A small ball valve on each side of a vacuum chamber joins it to the space behind a glove port's cover, and this fitting holds the valve on the wall. The wall is 8 mm stainless plate with a 9.2 mm hole, and the joint must be vacuum tight. The valve has a female G1/4 thread 12 mm deep and a 17 mm hexagon that a spanner must reach; the thread is parallel and does not seal by itself, so it is set in thread sealant; its hose has a 4 mm bore. Loads are small: 0.1 MPa and about 15 N on the valve's lever. 400 are needed a year.

Everything here is round, so the stub is turned from 304 bar and welded to the wall. A 9 mm spigot, 5 mm long, locates it in the hole and ends inside the 8 mm plate, so nothing sticks into the chamber.

Behind it an 18 mm boss gives a shoulder on the wall and an edge to weld round. The boss is 16 mm long; together with the thread's relief it holds the valve's hexagon off the wall, where a spanner can turn it. The male G1/4 thread is 12 mm long to suit the valve, and a relief of 11 mm diameter and 2 mm length lets the threading tool run out. The 6 mm bore is wider than the hose, so it does not throttle the flow, and it leaves a 2.5 mm wall at the relief.

The part in OpenSCAD (millimetres):

```openscad
// Balance stub.

$fn = 96;

G14 = 13.16;
SPIGOT_D = 9;
SPIGOT_L = 5;
STUB_NECK = 11;
STUB_THREAD = 12;
STUB_BORE = 6;
BOSS_D = 18;
BOSS_L = 16;
BOSS_RELIEF = 2;
CHAMFER = 0.9;

top = BOSS_L + BOSS_RELIEF + STUB_THREAD;

// Half section, from the bore outwards
rotate_extrude()
    polygon([
        [STUB_BORE / 2, -SPIGOT_L],
        [SPIGOT_D / 2, -SPIGOT_L],
        [SPIGOT_D / 2, 0],
        [BOSS_D / 2, 0],
        [BOSS_D / 2, BOSS_L],
        [STUB_NECK / 2, BOSS_L],
        [STUB_NECK / 2, BOSS_L + BOSS_RELIEF],
        [G14 / 2, BOSS_L + BOSS_RELIEF],
        [G14 / 2, top - CHAMFER],
        [G14 / 2 - CHAMFER, top],
        [STUB_BORE / 2, top]
    ]);
```
